Between a survey aircraft's fuselage, whose side is about 75 mm from the centre plane, and its plug-in left wing, whose root rib stands at 93 mm, a fairing fills the gap and alone fixes the pitch of the wing's two tubes. All centres lie 11 mm above the boom's axis; behind the leading edge of the 295 mm root chord come a 22 mm tube at 100 mm, an electrical socket of 16 x 8 mm at 146, an M4 thumb screw at 182, turned from inside the fuselage with its head seated at 70 mm from the centre plane, and an 8 mm tube at 210. Both tubes end at 92.5 mm from the centre plane. The screw wears an O-ring of 6.5 mm outside diameter at 91 mm from the centre plane, must back out by 7 mm and yet stay in; lift is up to 110 N, and 30 are made a year.

One printed piece can hold both tube holes at a true 110 mm pitch, which two separate fittings would do only in a jig. It is PA12, with the root face lying in the layers, and painted.

Outside it continues the wing's section up to the fuselage skin, less a 0.1 mm bond line. Inside it is hollow: 1.2 mm walls and a 1.5 mm root plate, open toward the fuselage. Collars round the tubes run the full depth. The tubes end 0.5 mm short of the root face, so they reach through 1 mm of the plate. Even if only that carried the lift, the bearing stress would be 110 / (22 x 1) = 5 MPa.

The screw runs in a 10.5 mm sleeve that reaches inward to its seat at 70 mm. From the root face a 7.5 mm bore takes the O-ring. Its floor stops the ring after 7 mm, so the screw backs out as far as it must but cannot fall into the fuselage.

The model, in CadQuery:

```python
"""Root fairing left."""

import math
import cadquery as cq

GLUE = 0.1  # bond line
PLAY = 0.3  # of tabs, tubes and plugs that are bonded into cut or sintered holes; a jig lines them up
M4_CLEAR = 4.5
POD_ROWS = [  # x, half width, bottom, top, fullness (2 is an ellipse), height of the widest line
    (-597, 12.5, -12.5, 12.5, 2, 0), (-537, 25, -25, 24, 2.1, 0), (-490, 38, -37, 35, 2.3, 0), (-443, 51, -47, 44, 2.5, 0),
    (-400, 60, -53, 51, 2.7, 0), (-370, 65, -60, 55, 2.8, 0), (-338, 70, -81, 58, 2.9, 0), (-300, 73, -101, 60, 3, 0),
    (-240, 75, -116, 62, 3.2, 0), (-160, 75, -121, 63, 3.2, 0), (-80, 75, -117, 64, 3.2, 0), (-20, 75, -106, 64, 3.2, 0),
    (17, 74.5, -91, 64, 3.2, 0), (42, 74, -76, 64, 3.2, 0), (66, 73.5, -66, 64, 3.2, 0), (90, 73, -63, 64, 3.2, 0),
    (200, 70, -63, 64, 3.2, 0), (245, 66, -60, 62, 3, 0), (290, 57, -54, 58, 2.7, 2), (325, 45, -44, 50, 2.4, 5),
    (343, 34, -32, 42, 2.1, 8), (351, 26, -18, 37, 2, 10)]
CONE_TIP = POD_ROWS[0][0]
WALL = 1.2
ROOT_Y = 93
TIP_Y = 1090
ROOT_CHORD, TAPER, SWEEP, DIHEDRAL, WING_Z = 295, 0.088, 0.058, 0.012, 1  # slopes per mm of span
SKIN = 0.8  # face grain along the span
FOIL = [(100, 0), (69, 6.1), (53, 7.85), (40, 8.6), (29, 8.6), (19.5, 7.8), (11, 6.25), (4, 3.85), (-1.3, -0.9),
        (4.8, -2.9), (12, -3.5), (24, -3.5), (100, 0)]  # corners between the bends, % of chord: 12 % thick, 3 % camber
NOSE_CORNER = 8
NOSE_R = 3
TUBE_Z, JOINER_X, REAR_SPAR_X = 11, -100, -210
SLEEVE = (22, 20.2)
REAR_SPAR = (8, 6.2)
WING_SCREW_X, WING_PLUG_X, WING_PLUG, FAIRING_Y = -182, -146, (16, 8), 70
KEEPER = dict(cord=1.5, y=91, room=7.5, back=7)  # an O-ring keeps each wing screw in the pod, and lets it back out this far


def peg(d, y0, y1, x):
    return cq.Workplane("XZ", origin=(x, y1, TUBE_Z)).circle(d / 2).extrude(y1 - y0)


def pod_curve(x):
    """Half width, bottom, top, fullness and widest line at x, on curves that never overshoot the rows."""
    xs = [row[0] for row in POD_ROWS]
    k = min(max(sum(a <= x for a in xs) - 1, 0), len(xs) - 2)
    step = xs[k + 1] - xs[k]
    t, values = (x - xs[k]) / step, []
    for column in list(zip(*POD_ROWS))[1:]:
        rates = [(b - a) / (x1 - x0) for a, b, x0, x1 in zip(column, column[1:], xs, xs[1:])]
        slopes = [rates[0], *(2 * p * q / (p + q) if p * q > 0 else 0 for p, q in zip(rates, rates[1:])), rates[-1]]
        values.append((1 - t) ** 2 * ((1 + 2 * t) * column[k] + t * step * slopes[k]) + t * t * ((3 - 2 * t) * column[k + 1] + (t - 1) * step * slopes[k + 1]))
    return values


def pod_point(x, angle, depth=0):
    """The point that lies depth under the skin, at an angle round the section: 0 is the left side, 90 the top."""
    here, ahead, behind = pod_curve(x), pod_curve(x + 1), pod_curve(x - 1)
    half, bottom, top = (here[k] + sign * depth * math.hypot(1, (ahead[k] - behind[k]) / 2) for k, sign in enumerate((-1, 1, -1)))
    full, mid = here[3:]
    c, s = math.cos(math.radians(angle)), math.sin(math.radians(angle))
    r = (abs(c / half) ** full + abs(s / ((top if s > 0 else bottom) - mid)) ** full) ** (-1 / full)
    return cq.Vector(x, r * c, mid + r * s)


def pod_section(x, depth=0):
    """The outline across X: a left and a right curve that meet level at the keel and the crown."""
    points, step = [pod_point(x, -90 + 180 * k / 16, depth) for k in range(17)], math.pi / 16
    ends = [cq.Vector(0, step * (pod_curve(x)[4] - p.z), 0) for p in (points[0], points[-1])]
    left = cq.Edge.makeSpline(points, tangents=ends, parameters=list(range(17)), scale=False)
    return cq.Wire.assembleEdges([left, left.mirror("XZ")])


def pod_body(rear, front, depth=0):
    """All that lies deeper than this under the skin, between two stations."""
    step = 16
    stations = [x for x in range(CONE_TIP, front, step) if rear + step / 2 < x < front - step / 2]
    return cq.Solid.makeLoft([pod_section(x, depth) for x in (rear, *stations, front)])


def side_hole(d, x):
    return peg(d, -100, 100, x)


def wing_corners(y):
    """The corners of the section inside the skins, from the trailing edge over the top and back underneath."""
    span = y - ROOT_Y
    chord = ROOT_CHORD - TAPER * span
    return [cq.Vector(-SWEEP * span - chord * u / 100, WING_Z + DIHEDRAL * span + chord * v / 100) for u, v in FOIL]


def wing_radii():
    """Each corner is rounded by the largest radius for which the tip has room."""
    p = wing_corners(TIP_Y)
    radii = [math.floor((min((b - a).Length, (c - b).Length) / 2 - SKIN) / math.tan((b - a).getAngle(c - b) / 2)) for a, b, c in zip(p, p[1:], p[2:])]
    radii[NOSE_CORNER - 1] = NOSE_R
    return radii


def wing_outline(y, out, trim=0):
    """Flats and arcs round the section, this far outside the ribs; trim shortens the two ends."""
    p = wing_corners(y)
    ways = [(b - a).normalized() for a, b in zip(p, p[1:])]
    normals = [cq.Vector(-w.y, w.x) for w in ways]
    start = p[0] + ways[0] * trim + normals[0] * out
    end = p[-1] - ways[-1] * trim + normals[-1] * out
    outline = cq.Workplane("XZ", origin=(0, y, 0)).moveTo(start.x, start.y)
    for corner, r, w0, w1, n0, n1 in zip(p[1:], wing_radii(), ways, ways[1:], normals, normals[1:]):
        centre = corner - w0 * (r * math.tan(w0.getAngle(w1) / 2)) - n0 * r
        a, b, c = (centre + n * (r + out) for n in (n0, (n0 + n1).normalized(), n1))
        outline = outline.lineTo(a.x, a.y).threePointArc((b.x, b.y), (c.x, c.y))
    return outline.lineTo(end.x, end.y).close()


OUTSIDE = GLUE + SKIN


def make_root_fairing_left():
    seats = [(JOINER_X, SLEEVE[0]), (REAR_SPAR_X, REAR_SPAR[0]), (WING_SCREW_X, M4_CLEAR - PLAY)]
    socket = cq.Workplane("XY", origin=(WING_PLUG_X, ROOT_Y, TUBE_Z))

    hollow = wing_outline(ROOT_Y, OUTSIDE - WALL, 20).extrude(30).translate((0, -1.5, 0))
    for x, d in seats:
        hollow = hollow.cut(side_hole(max(d + 3, 10), x))
    hollow = hollow.cut(socket.box(WING_PLUG[0] + 3, 24, WING_PLUG[1] + 3))

    fairing = (
        wing_outline(ROOT_Y, OUTSIDE)
        .extrude(ROOT_Y - 64)
        .cut(hollow)
        .cut(pod_body(-ROOT_CHORD - 10, 15, -GLUE))
        .union(peg(10.5, FAIRING_Y, ROOT_Y - 5, WING_SCREW_X))  # the wing screw's seat reaches into the pod
    )
    for x, d in seats:
        fairing = fairing.cut(side_hole(d + PLAY, x))
    return (
        fairing
        .cut(peg(KEEPER["room"], KEEPER["y"] - KEEPER["cord"] / 2 - KEEPER["back"], ROOT_Y + 1, WING_SCREW_X))
        .cut(socket.box(WING_PLUG[0] + PLAY, 26, WING_PLUG[1] + PLAY))
    )


result = make_root_fairing_left()
```
